Design the part that joins a trumpet piston to its stem and houses the return spring. Heights are from the piston's top edge.

- Piston: a thin shell, 16 mm bore, with a 16.6 mm outside diameter at its top edge.
- Stem: M10 x 0.5, entering 4 mm; its collar seats at 34.5 mm.
- Spring: 8.5 mm outside, standing on a fixed guide and pushing up on the stem with up to 3.3 N.
- Guide: a bar 3.9 mm wide and 2 mm high that crosses the axis and rests on the casing. Its underside is at 3.5 mm with the valve up. The piston then travels 16 mm down past it, and the bar must keep it from turning.

The part travels down into a 17 mm bore, in oil and damp. Weight slows the valve's return. Three per trumpet, 3,000 a year.

The guide has to reach through this part while the part moves, so it becomes a tube with two opposite slots. I turn it from C360 brass: 11.5 mm outside and 9.5 mm inside, which leaves the spring 1 mm of play on the diameter.

The slots are 4 mm wide, 0.1 mm more than the guide. Their straight sides run from 3 to 22 mm above the piston's edge. The guide uses 3.5 to 21.5 mm, so it never meets a rounded end.

Below, a 15.95 mm plug enters the shell by 4 mm for soft solder, and a 16.6 mm flange sets the depth. Hollowing the plug to 14.5 mm saves about 2.8 g. The top 5 mm is threaded for the stem.

The slots are cut after soldering, in line with the piston's ports, so the solder joint can't turn the ports out of place.

The model, in OpenSCAD:

```openscad
/*
Spring barrel.

The model's z runs up from the foot of the plug, 4 mm below the piston's top edge.
CASING_TOP, SPRING_FOOT, PISTON_TOP, BARREL_FOOT and BARREL_TOP are heights from the underside of the valve's bottom cap.
*/

$fn = 96;
eps = 0.01;

GAP = 0.05;                 // the plug's play in the piston, on the diameter, for solder
STROKE = 16;
CASING_TOP = 85;
FINE = 0.5;
STEM_THREAD = 10;
PISTON_BORE = 16;
PISTON_END = 16.6;          // a thin shell
PISTON_TOP = 81.5;
BARREL_FOOT = 77.5;
BARREL_TOP = 116;
PLUG_HOLLOW = 14.5;
BARREL = 11.5;
BARREL_FLANGE = 0.8;
SLOT = 4;
STEM_BOSS = 4;
GUIDE_HIGH = 2;
SPRING_FOOT = CASING_TOP + GUIDE_HIGH;

BARREL_LAP = PISTON_TOP - BARREL_FOOT;
BARREL_LONG = BARREL_TOP - BARREL_FOOT;

SLOT_ENDS = [CASING_TOP - BARREL_FOOT - 0.5, SPRING_FOOT + STROKE - BARREL_FOOT + 0.5];

module barrel() {
    difference() {
        union() {
            cylinder(d = PISTON_BORE - GAP, h = BARREL_LAP);
            translate([0, 0, BARREL_LAP])
                cylinder(d = PISTON_END, h = BARREL_FLANGE);
            translate([0, 0, BARREL_LAP + BARREL_FLANGE])
                cylinder(d = BARREL, h = BARREL_LONG - BARREL_LAP - BARREL_FLANGE);
        }
        translate([0, 0, -eps])
            cylinder(d = STEM_THREAD - FINE, h = BARREL_LONG + 2 * eps);
        translate([0, 0, BARREL_LONG - STEM_BOSS - 1])
            cylinder(d = STEM_THREAD, h = STEM_BOSS + 1 + eps);
        translate([0, 0, -eps])
            cylinder(d = PLUG_HOLLOW, h = BARREL_LAP - 0.5 + eps);
    }
}

// slotted in line with the ports once it is soldered in
module slot() {
    hull()
        for (z = SLOT_ENDS)
            translate([0, 0, z])
                rotate([0, 90, 0])
                    cylinder(d = SLOT, h = 2 * BARREL, center = true);
}

difference() {
    barrel();
    slot();
}
```
